A lead screw moves a battery along a tubular hull to tilt the vehicle. This part holds the screw's driven end and passes its thrust to the hull.

- The hull is a 6061 tube, 502 mm in the bore and not machined inside.
- The screw's axis is 100 mm above the hull's. The battery's rail is set from the bore's lowest line, and the screw must keep its height over that rail.
- Thrust is up to 1,200 N, either way.
- The screw turns in two ball bearings of 12 × 28 × 8 mm, side by side.
- A gearmotor's flange, 72 mm across the hull and 44 mm high, closes the bearings in from behind. Its M5 screws are 28 mm either side of the axis.
- Cables must pass on both sides.
- Ten are needed a year.

Thrust at one point inside a tube wants support at both ends, so the part is a ring with an upright spoke across it. It is laser-cut from 20 mm 6061 plate, to be welded to the tube. The open halves pass the cables.

The spoke is 80 mm wide, just over the motor's flange. With 460 mm between its ends and the screw 130 mm from the upper one, 1,200 N bends it with 112 N·m. Through the bearing seat and the M5 threads that is about 40 MPa.

The ring's outline is 0.9 mm smaller in radius than the bore, and set 0.7 mm low. It stands on the lowest line, as the rail does, and the spare room is at the top. An 8 mm split at each side lets the ring spread against the raw bore before welding.

One bored seat, 16 mm deep, takes both bearings. They lie between its 4 mm shoulder and the motor's flange.

CAD program (FreeCAD, mm):

```python
"""Trim frame. A rib with an upright spoke, which takes the lead screw's thrust into the hull at both its ends.

It is drawn lying flat: +x is up in the hull, y is across it, and z runs along it toward the motor.
The origin is on the hull's axis, at the face away from the motor.
"""

import math

import FreeCAD as App
import Part
from FreeCAD import Vector

PITCH = {3: 0.5, 4: 0.7, 5: 0.8, 6: 1, 8: 1.25, 10: 1.5, 12: 1.75}
SEAT_GRIP = 0.015
LEAD_CHAMFER = 0.5
TRIM_MOTOR_THREAD = 12
HULL_R = 267
WALL = 16
WELD_GAP = 0.2
RIB_R = 230
RIB_T = 20
RIB_FIT_R, RIB_SPLIT = HULL_R - WALL - WELD_GAP, 16  # the frame and the rail's supports go in on one jig bar, are spread against the raw bore and welded shut, within 1 of their places; the frame's splits are half of RIB_SPLIT
KEEL_X = -162
SCREW_H = 262
SPOKE_W, TRIM_FRAME_SHY, TRIM_WAY, TRIM_BEARING = 80, 0.7, 24, (12, 28, 8)  # 6001
TRIM_SHOULDER = RIB_T - 2 * TRIM_BEARING[2]  # the pair lies between this and the motor's flange
SPOKE_FILLET = 10


def lifted(places, height):
    return [p + Vector(0, 0, height) for p in places]


TRIM_MOTOR_HOLES = [Vector(0, -28, 0), Vector(0, 28, 0)]


def bore(part, places, d, depth):
    for p in places:
        part = part.cut(Part.makeCylinder(d / 2, depth, p - Vector(0, 0, depth)))
    return part


def tap(part, places, d, depth):
    """A blind thread, drilled three pitches deeper."""
    part = bore(part, places, d, depth)
    return bore(part, places, d - PITCH[d], depth + 3 * PITCH[d])


def lead_in(part, places, d):
    height = 1 + LEAD_CHAMFER
    for p in places:
        part = part.cut(Part.makeCone(d / 2 - 1, d / 2 + LEAD_CHAMFER, height, p - Vector(0, 0, height)))
    return part


SCREW_AXIS = Vector(KEEL_X + SCREW_H, 0, 0)
TRIM_SEAT = TRIM_BEARING[1] - SEAT_GRIP
TRIM_MOTOR_TAPS = [SCREW_AXIS + p for p in lifted(TRIM_MOTOR_HOLES, RIB_T)]


def trim_frame_outline():
    """It stands on the bore's lowest line, like the battery's rail, with room above; its sides are split, and are spread against the bore."""
    outer_r = RIB_FIT_R - TRIM_FRAME_SHY
    split = RIB_SPLIT / 4
    fillet_y = SPOKE_W / 2 + SPOKE_FILLET
    fillet_x = math.sqrt((RIB_R - SPOKE_FILLET) ** 2 - fillet_y ** 2)
    inner_y = math.sqrt(RIB_R ** 2 - split ** 2)

    def quarter(sx, sy, outer_y):
        """The fillet at the spoke, the rim's inside and the split, in that order."""
        centre = Vector(sx * fillet_x, sy * fillet_y, 0)
        outward = Vector(centre).normalize()
        to_spoke = Vector(0, -sy, 0)
        middle = (outward + to_spoke).normalize()
        on_spoke = Vector(sx * fillet_x, sy * SPOKE_W / 2, 0)
        on_rim = outward * RIB_R
        rim_middle = Vector(sx, sy, 0).normalize() * RIB_R
        inner_end = Vector(sx * split, sy * inner_y, 0)
        outer_end = Vector(sx * split, sy * outer_y, 0)
        return [
            Part.Arc(on_spoke, centre + middle * SPOKE_FILLET, on_rim).toShape(),
            Part.Arc(on_rim, rim_middle, inner_end).toShape(),
            Part.LineSegment(inner_end, outer_end).toShape(),
        ]

    edges = []
    for s in (1, -1):
        x = s * split
        outer_y = math.sqrt(outer_r ** 2 - (x + TRIM_FRAME_SHY) ** 2)
        side_y = -s * SPOKE_W / 2
        edges.append(Part.LineSegment(Vector(-s * fillet_x, side_y, 0), Vector(s * fillet_x, side_y, 0)).toShape())
        edges += quarter(s, -s, outer_y)
        edges.append(Part.Arc(Vector(x, -s * outer_y, 0),
                              Vector(s * outer_r - TRIM_FRAME_SHY, 0, 0),
                              Vector(x, s * outer_y, 0)).toShape())
        edges += reversed(quarter(s, s, outer_y))
    return Part.Face(Part.Wire(edges))


back = lifted([SCREW_AXIS], RIB_T)
rib = trim_frame_outline().extrude(Vector(0, 0, RIB_T))
rib = bore(rib, back, TRIM_WAY, RIB_T)
rib = bore(rib, back, TRIM_SEAT, RIB_T - TRIM_SHOULDER)
rib = lead_in(rib, back, TRIM_SEAT)
rib = tap(rib, TRIM_MOTOR_TAPS, 5, TRIM_MOTOR_THREAD)

result = rib
Part.show(result)
```
